Design the link between the shoulder and elbow of an 80 kg floor-mounted robot arm; 300 a year. Measure y from the robot's midplane and z from the shoulder axis. The shoulder gearbox's output face, at y = 110, has a 240 mm pilot and twelve M16 threads on a 190 circle; its fixed case, up to 316 across, reaches y = 98. Round it the shoulder housing ends at y = 53; from 180 mm off the axis its stop ears reach y = 94. The elbow gearbox, on a parallel axis at z = 890, ends at y = 158 with a 170 mm pilot and twelve M12 threads on a 124 circle. Peak shoulder torque is 12,250 N·m. From 180 mm off its axis the elbow housing swings past at y = 146, from 260 mm at y = 131; its boss, 276 across, reaches y = 149. A 27 mm cable trunk climbs from joint to joint, clamped at each on two M6 screws 20 apart. One shoulder buffer and two elbow buffers, each on an M6 screw, catch slow overruns. The arm also takes an M6 earth screw, a zero mark on two M3 screws 20 apart, a 6 mm gauge pin at each joint, and an M10 eye bolt to crane it by. Coolant splashes the arm.

The link must be stiff in bending and twist, and hollow for the cables. That calls for a closed box, cast in ductile iron round a core, with 13 mm walls. At 300 a year the pattern pays.

The waist measures 166 × 104 mm. Even the full 12,250 N·m there gives about 50 MPa, so stiffness governs. The near face moves out from y = 98 at the shoulder to 153 near the elbow, which lets the elbow housing pass.

Each joint has a machined pilot and a solid floor, 30 mm thick for the M16 screws and 24 for the M12. Wells in the far side give access to the screws and let the trunk in and out. A 320 mm bore clears the fixed shoulder case. A 112 mm window in the near wall holds the core and lets sand out.

A lug beside the hub and a ledge below the head carry the buffers. The box's sides, both rims, the lug and the ledge have 1.5° draft, for upright faces would tear the sand. Over the 53 mm of the hub's rim that takes 1.4 mm: its radius grows from 168.6 mm at the mouth to 170, which leaves at least 8.6 mm of iron round the 320 mm bore, less the chamfer. The ends of the lug and the ledge are cast with stock and milled square for the buffers. Both joint seats are machined too, and the outside is painted.

Both rims stand wider than the metal behind them. A level parting line at y = 184 would leave the hub's rim undercut by 34 mm and the head's by 18. If the line stepped to the rims but the box's sides still widened toward y = 184, they would be undercut by about 2 mm beside the hub. So the parting line follows the box's near edges, 16 mm behind the near face, and the sides narrow from there to the far face. It steps 12 mm to the hub's widest edge, near y = 102, and 7 mm to the head's, near 163. The seats of the zero mark and the eye bolt run on to it, so that they draw too.

Coolant runs into the box through the wells and the window, and without a drain would stand up to 20 mm deep on either side of the hub. A 10 mm hole through each side wall at y = 155, z = 110 leaves 1 mm. The full torque gives about 25 MPa in these walls and three times that at a hole's edge, well under the iron's yield.

CAD program (FreeCAD, mm):

```python
"""Lower arm."""

import math
import FreeCAD as App
import Part
from FreeCAD import Vector

X, Y, Z = Vector(1, 0, 0), Vector(0, 1, 0), Vector(0, 0, 1)


def pos(x, y, z=0):
    return App.Placement(Vector(x, y, z), App.Rotation())


def rot(axis, angle):
    return App.Placement(Vector(0, 0, 0), App.Rotation(axis, angle))


LOWER_ARM = 890
HERE = pos(0, 0, 0)
OVER = rot(X, 180)
ALONG_X, AGAINST_X = rot(Y, 90), rot(Y, -90)
ALONG_Y, AGAINST_Y = rot(X, -90), rot(X, 90)
ARM_TOP = pos(0, 0, LOWER_ARM)
PITCH = {3: 0.5, 6: 1, 10: 1.5}  # coarse threads
DRAFT, BLEND = 1.5, 6
SLOPE = math.tan(math.radians(DRAFT))  # by which a cast face gives way for each mm of draw
SEAL_GROOVE = (2.7, 1.5)


def up(z):
    return pos(0, 0, z)


def under(z):
    """A face at z that looks down."""
    return up(z) * OVER


def polar(r, angle):
    return r * math.cos(math.radians(angle)), r * math.sin(math.radians(angle))


def bolt_circle(d, count, start=0):
    return tuple(polar(d / 2, start + 360 * k / count) for k in range(count))


def corners(x, y):
    return (x, y), (-x, y), (-x, -y), (x, -y)


def holes(face, points, d, depth, thread=0):
    """Like holes in one face, whose z points out of the metal. With a thread length, d is the thread's size."""
    return face, points, d, depth, thread


CENTRE = ((0, 0),)
BRACKET_PITCH, MARK_PITCH = ((0, 10), (0, -10)), ((10, 0), (-10, 0))


def tapped(face, points, d, length):
    return holes(face, points, d, length + math.ceil(3 * PITCH[d]), length)


def hoist_tap(face):
    """For a DIN 580 M10 eye bolt (230 kg), by which a link is craned onto its pilot."""
    return tapped(face, CENTRE, 10, 19)


def side_points(face, *points):
    """Places (x, z) of a stop face, seen along the joint's axis."""
    return [(p.x, p.z) for x, z in points for p in [(face * pos(x, 0, z)).Base]]


J2_BUFFER_WIDTH, J3_BUFFER_WIDTH = 25, 30
J2_FLANGE, J2_HEAD, J2_FACE = 316, 240, 57
J2_OUT_POINTS = bolt_circle(190, 12, 15)
J3_HEAD, J3_FACE = 170, 40
J3_OUT_POINTS = bolt_circle(124, 12, 15)
J2_SEAT = 53
J3_SEAT = 118
DRUM = 170
MARK_SEAT = 171
ARM_ROWS = ((0, 130, 98, 200), (100, 130, 98, 201), (200, 121, 101, 207), (330, 101, 115, 222), (460, 87, 132, 238),
            (600, 83, 146, 250), (740, 89, 153, 255), (LOWER_ARM, 94, 154, 255))  # along, half width, near and far face
ARM_WALL, ARM_EDGE = 13, 16  # the parting line runs where the near edges' rounding ends
ARM_WINDOW, ARM_WINDOW_AT = 112, 432
HUB_NEAR, HUB_FAR, HUB_WELL, HUB_FLOOR = J2_SEAT + 2, 206, 113, 140
HEAD_RADIUS, HEAD_NEAR, HEAD_FAR, HEAD_WELL, HEAD_FLOOR = 130, 151, 260, 76, 182
LEDGE_IN, LEDGE_OUT, LEDGE_FACE, LEDGE_ANGLE = 146, 168, 116, 49
HUB_HOLES = holes(ALONG_Y * up(HUB_FLOOR), J2_OUT_POINTS, 17.5, HUB_FLOOR - J2_SEAT - J2_FACE)
HEAD_HOLES = holes(ARM_TOP * ALONG_Y * up(HEAD_FLOOR), J3_OUT_POINTS, 13.5, HEAD_FLOOR - J3_SEAT - J3_FACE)
HEAD_SINKS = holes(ARM_TOP * ALONG_Y * under(J3_SEAT + J3_FACE), J3_OUT_POINTS[::3], 17.5, 7)  # for holding screws while both seats are cut
HUB_BRACKET_AT, HEAD_BRACKET_AT = 122, 86
HUB_BRACKET_TAPS = tapped(ALONG_Y * rot(Z, -90) * pos(-HUB_BRACKET_AT, 0, HUB_FAR), BRACKET_PITCH, 6, 12)
HEAD_BRACKET_TAPS = tapped(ARM_TOP * ALONG_Y * rot(Z, 90) * pos(-HEAD_BRACKET_AT, 0, HEAD_FAR), BRACKET_PITCH, 6, 12)
ARM_EARTH_TAP = tapped(ALONG_Y * rot(Z, -70) * pos(-HUB_BRACKET_AT, 0, HUB_FAR), CENTRE, 6, 10)
ARM_HOIST = hoist_tap(ARM_TOP * pos(0, 212, 108))
ARM_DRAINS = [holes(pos(x, 155, 110) * out, CENTRE, 10, 20) for x, out in ((132, ALONG_X), (-132, AGAINST_X))]  # through the side walls, for coolant
ARM_MARK_TAPS = tapped(pos(-MARK_SEAT, 70, 0) * AGAINST_X, MARK_PITCH, 3, 6)
LUG_IN, LUG_OUT, LUG_FACE = 183, 214, 70
LUG_MIDDLE = pos(0, LUG_FACE + J2_BUFFER_WIDTH / 2, (LUG_IN + LUG_OUT) / 2)
LUG_ENDS = pos(-32, 0) * LUG_MIDDLE * rot(Y, -30) * AGAINST_X, rot(Y, 10) * LUG_MIDDLE * ALONG_X * rot(Z, 180)
LEDGE_MIDDLE = pos(0, LEDGE_FACE + J3_BUFFER_WIDTH / 2, -(LEDGE_IN + LEDGE_OUT) / 2)
LEDGE_ENDS = rot(Y, LEDGE_ANGLE / 2) * LEDGE_MIDDLE * AGAINST_X * rot(Z, 180), rot(Y, -LEDGE_ANGLE / 2) * LEDGE_MIDDLE * ALONG_X
ARM_BUFFER_TAPS = [tapped(face, CENTRE, 6, 13) for face in (LUG_ENDS[0], *(ARM_TOP * end for end in LEDGE_ENDS))]
GAUGE_PIN, GAUGE_PITCH = 6, 62


def gauge_hole(axis, angle, z, radius, depth):
    """A reamed hole in the link on one side of a joint. Two of one gauge's three sliding pins enter both links only at the axis's zero."""
    return holes(axis * rot(Z, angle) * pos(radius, 0, z) * ALONG_X, CENTRE, GAUGE_PIN, depth)


ARM_GAUGE = gauge_hole(ALONG_Y, -40, 14 + GAUGE_PITCH, DRUM, 11)
HEAD_GAUGE = gauge_hole(ARM_TOP * ALONG_Y, 0, 96 + GAUGE_PITCH, HEAD_RADIUS, 8)


def outline(points, z=0):
    """A closed wire through corners (x, y) or (x, y, radius)."""
    places = [Vector(p[0], p[1], z) for p in points]
    ends, arcs = [], []
    for k, corner in enumerate(places):
        if len(points[k]) == 2:
            ends.append((corner, corner))
            arcs.append(None)
            continue
        r = points[k][2]
        back = (places[k - 1] - corner).normalize()
        ahead = (places[(k + 1) % len(places)] - corner).normalize()
        half = back.getAngle(ahead) / 2
        start = corner + back * (r / math.tan(half))
        end = corner + ahead * (r / math.tan(half))
        middle = corner + (back + ahead).normalize() * (r / math.sin(half) - r)
        ends.append((start, end))
        arcs.append(Part.Arc(start, middle, end).toShape())
    edges = []
    for k, arc in enumerate(arcs):
        if arc:
            edges.append(arc)
        edges.append(Part.LineSegment(ends[k][1], ends[(k + 1) % len(ends)][0]).toShape())
    return Part.Wire(edges)


def disc(d):
    return Part.Wire(Part.makeCircle(d / 2))


def oblong(x, y, r):
    return outline([(*p, r) for p in corners(x / 2, y / 2)])


def pad(sketch, z0, z1, at=HERE):
    return Part.Face(sketch).extrude(Vector(0, 0, z1 - z0)).transformed((at * up(z0)).toMatrix())


def spin(profile, at=HERE, arc=360):
    """Revolves corners (radius, z) about the z axis of at."""
    solid = Part.Face(outline(profile)).revolve(Vector(0, 0, 0), Y, arc)
    return solid.transformed((at * rot(X, 90)).toMatrix())


def recess(steps, at):
    """A stepped bore below the face at: (diameter, depth, chamfer at its mouth) for each step."""
    profile, top = [(0, 0)], 0
    for d, depth, c in steps:
        profile += [(d / 2 + c, -top), (d / 2, -top - c), (d / 2, -depth)]
        top = depth
    return spin([*profile, (0, -top)], at)


def drill(*patterns):
    tools = []
    for face, points, size, full_depth, thread in patterns:
        core = round(size - PITCH[size], 1) if thread else size
        for x, y in points:
            for d, depth in ((size, thread), (core, full_depth)):
                if depth:
                    tool = Part.makeCylinder(d / 2, depth, Vector(0, 0, -depth))
                    tools.append(tool.transformed((face * pos(x, y)).toMatrix()))
    return tools


def drill_pointed(pattern):
    """Counterdrills holes; the drill's cone stays."""
    face, points, d, depth, _ = pattern
    return [spin([(0, 0), (d / 2, 0), (d / 2, -depth), (0, -depth - 0.3 * d)], face * pos(x, y)) for x, y in points]


HUB_BORE = ((J2_FLANGE + 4, 46, 1), (J2_HEAD, J2_SEAT + J2_FACE - HUB_NEAR, 1)), ALONG_Y * under(HUB_NEAR)
HEAD_BORE = ((J3_HEAD, J3_SEAT + J3_FACE - HEAD_NEAR, 1),), ARM_TOP * ALONG_Y * under(HEAD_NEAR)


def seal_groove(bore, face):
    r, (width, depth) = bore / 2, SEAL_GROOVE
    return spin([(r, 0), (r, -depth), (r + width, -depth), (r + width, 0)], face)


J2_GROOVE = 150, ALONG_Y * under(J2_SEAT + J2_FACE)
J3_GROOVE = 96, ARM_TOP * ALONG_Y * under(J3_SEAT + J3_FACE)


def arm_section(z, half, near, far, wall=0):
    parting, r = near + ARM_EDGE, ARM_EDGE - wall / 2
    side = [(half - wall - SLOPE * (y - parting), y, edge) for y, edge in ((near + wall, r), (far - wall, r - 2))]
    return outline([*side, *((-p[0], *p[1:]) for p in reversed(side))], z)


def arm_loft(wall=0):
    return Part.makeLoft([arm_section(*row, wall) for row in ARM_ROWS], True, False, False, 8)


def blend(body, other):
    """Joins two solids and rounds the corner where their skins meet."""
    joined = body.fuse(other)
    seam = []
    for e in joined.Edges:
        middle = Part.Vertex(e.valueAt((e.FirstParameter + e.LastParameter) / 2))
        if all(middle.distToShape(s.Shells[0])[0] < 0.01 for s in (other, body)):
            seam.append(e)
    return joined.makeFillet(BLEND, seam)


def lug():
    """Its ends, like the ledge's, are milled square for the buffers."""
    root = 110
    spread = SLOPE * (root - LUG_FACE)
    ring = spin([(LUG_IN, LUG_FACE), (LUG_OUT, LUG_FACE), (LUG_OUT + spread, root), (LUG_IN - spread, root)], ALONG_Y)
    ends = outline([*side_points(LUG_ENDS[0], (-25, 0), (25, 0)), *side_points(LUG_ENDS[1], (25, 0), (-25, 0))])
    return ring.common(pad(ends, -root - 1, 1 - LUG_FACE, AGAINST_Y))


def arm_body():
    hub = spin([(0, HUB_NEAR), (DRUM - SLOPE * (108 - HUB_NEAR), HUB_NEAR), (DRUM, 108, 10), (142, 124, 20), (134, HUB_FAR, 3), (0, HUB_FAR)], ALONG_Y)
    body = blend(arm_loft(), hub)
    head = spin([(0, HEAD_NEAR), (HEAD_RADIUS - SLOPE * (166 - HEAD_NEAR), HEAD_NEAR), (HEAD_RADIUS, 166, 6), (106, 190, 20), (98, HEAD_FAR, 3), (0, HEAD_FAR)],
                ARM_TOP * ALONG_Y)
    body = blend(body, head)
    ledge = spin([(LEDGE_IN, LEDGE_FACE, 2), (LEDGE_OUT, LEDGE_FACE, 2), (LEDGE_OUT + SLOPE * (149 - LEDGE_FACE), 149, 5),
                  (LEDGE_OUT + 9, 154), (LEDGE_OUT + 9, 164), (LEDGE_IN - SLOPE * (164 - LEDGE_FACE), 164)],
                 ARM_TOP * ALONG_Y * rot(Z, 90 - LEDGE_ANGLE / 2), LEDGE_ANGLE)
    body = body.fuse(ledge).fuse(lug())
    # The seats of the zero mark and the eye bolt run on to the parting line
    body = body.fuse(pad(oblong(38, 48, 3), -5, 0, ARM_MARK_TAPS[0] * pos(0, 12)))
    return body.fuse(pad(oblong(28, 54, 13), -10, 0, ARM_HOIST[0] * pos(0, -13)))


def arm_room():
    room = arm_loft(ARM_WALL)
    room = room.common(Part.makeBox(400, 600, LOWER_ARM - 76 - 104, Vector(-200, -300, 104)))
    room = room.cut(spin([(0, 90), (DRUM + 6, 90), (DRUM + 6, 112), (HUB_WELL + 18, 126, 14), (HUB_WELL + 18, 260), (0, 260)], ALONG_Y))
    room = room.cut(pad(disc(2 * HEAD_WELL + 40), 90, 260, ARM_TOP * ALONG_Y))
    room = room.cut(pad(disc(ARM_WINDOW + 20), 90, 160, up(ARM_WINDOW_AT) * ALONG_Y))
    room = room.fuse(pad(disc(ARM_WINDOW), 90, 170, up(ARM_WINDOW_AT) * ALONG_Y))
    room = room.fuse(pad(oblong(84, 48, 12), 90, 200, pos(0, 168)))  # cable ways from the two wells
    return room.fuse(pad(oblong(76, 52, 12), LOWER_ARM - 120, LOWER_ARM - 55, pos(0, 214)))


def well(radius, floor, rim):
    return [(0, floor), (radius - 2, floor), (radius, rim), (0, rim)]


p = arm_body().cut(arm_room())
p = p.cut(spin(well(HUB_WELL, HUB_FLOOR, HUB_FAR), ALONG_Y))
p = p.cut(spin(well(HEAD_WELL, HEAD_FLOOR, HEAD_FAR), ARM_TOP * ALONG_Y))
p = p.cut(recess(*HUB_BORE))
p = p.cut(recess(*HEAD_BORE))
p = p.cut(seal_groove(*J2_GROOVE))
p = p.cut(seal_groove(*J3_GROOVE))
p = p.cut(drill_pointed(HEAD_SINKS))
p = p.cut(drill(HUB_HOLES, HEAD_HOLES, HUB_BRACKET_TAPS, HEAD_BRACKET_TAPS, ARM_EARTH_TAP, ARM_MARK_TAPS, *ARM_BUFFER_TAPS,
                ARM_GAUGE, HEAD_GAUGE, ARM_HOIST, *ARM_DRAINS))

result = p
Part.show(result)
```
